The upright sides of a chiller's plastic water tank must be insulated, as the water can be at 4 °C while the cabinet is warm and electrical equipment stands close by; two identical pieces share the job, 600 a year. The tank is 380 x 136 mm in plan and 96 mm high, with all edges rounded to 12 mm, and stands on a foam mat of 392 x 148 mm. Only 9 mm is free between its front and the electrical tray, and at the middle of each end a steel clamp 70 mm wide stands upright, 6 mm off the tank. A stiffening groove, 16 mm wide and 4 mm deep, runs round the middle of the tank and up both long sides. A foam blanket covers only the flat of the tank's top.

Sweat on the tank would run onto the shelf beside the electrics, so the insulation has to keep damp air off the plastic. I use self-adhesive closed-cell foam, die cut as a flat strip and warmed so that it follows the corners.

It is 6 mm thick. That fills the space behind the clamps, brings the foam level with the edge of the mat, and leaves 3 mm to the electrical tray.

Each piece covers one long side and half of each end. Two such pieces go on from front and back, and the same cut serves for both. Their ends meet in the middle of the tank's ends with a gap of 0.3 mm. The 70 mm clamps stand over these joints and keep them from lifting.

The strip is 84 mm high. It stops where the tank's top edge begins to round, because foam stuck over that curve as well would have to bend two ways at the corners.

The strip and the blanket on top don't keep damp air off the plastic by themselves. Between them, the rounded edge stays bare over 19 mm all round, and there the groove in each long side is open behind the foam, so sweat can form and run down inside it. So before the clamps go on, I have this edge covered with two layers of self-adhesive closed-cell foam tape, each 3 mm thick, the first 20 mm wide and the second 25 mm, notched at the four corners and pressed in tight between strip and blanket. A single layer would itself sweat: with water at 4 °C and 30 °C in the cabinet, its outside would be at about 15 °C, while air from a room at 25 °C and 60% humidity has its dew point at 17 °C. Two layers are as thick as the strip, and bring the outside to about 19 °C. The tape closes the grooves as well.

CAD program (build123d, mm):

```python
"""Tank wrap. It covers one long side, and half of each end."""

from build123d import *

CUT = Mode.SUBTRACT
WRAP_GAP = 0.3
TANK_SIZE = (380, 136, 96)
TANK_CORNER = 12
TANK_FOAM = 6


def span(size, at=(0, 0)):
    return at[0] - size[0] / 2, at[0] + size[0] / 2, at[1] - size[1] / 2, at[1] + size[1] / 2


def block(x0, x1, y0, y1, z0, z1, corner=0, mode=Mode.ADD):
    """A rectangle, with round corners if given, extruded along z."""
    with BuildSketch(Plane.XY.offset(z0)) as outline:
        with Locations(((x0 + x1) / 2, (y0 + y1) / 2)):
            if corner:
                RectangleRounded(abs(x1 - x0), abs(y1 - y0), corner)
            else:
                Rectangle(abs(x1 - x0), abs(y1 - y0))
    extrude(outline.sketch, z1 - z0, mode=mode)


def foam_wrap(size, corner, t, height):
    """A strip laid round a rounded rectangle, its ends butted in the middle of the -y side."""
    block(*span([side + 2 * t for side in size]), 0, height, corner=corner + t)
    block(*span(size), 0, height, corner=corner, mode=CUT)
    block(-WRAP_GAP / 2, WRAP_GAP / 2, -size[1], 0, 0, height, mode=CUT)


height = TANK_SIZE[2] - TANK_CORNER  # the rounded edge above it is covered with two layers of foam tape
with BuildPart() as part:
    foam_wrap(TANK_SIZE[:2], TANK_CORNER, TANK_FOAM, height)
    block(-TANK_SIZE[0], TANK_SIZE[0], -TANK_SIZE[1], WRAP_GAP / 2, 0, height, mode=CUT)

result = part.part
```
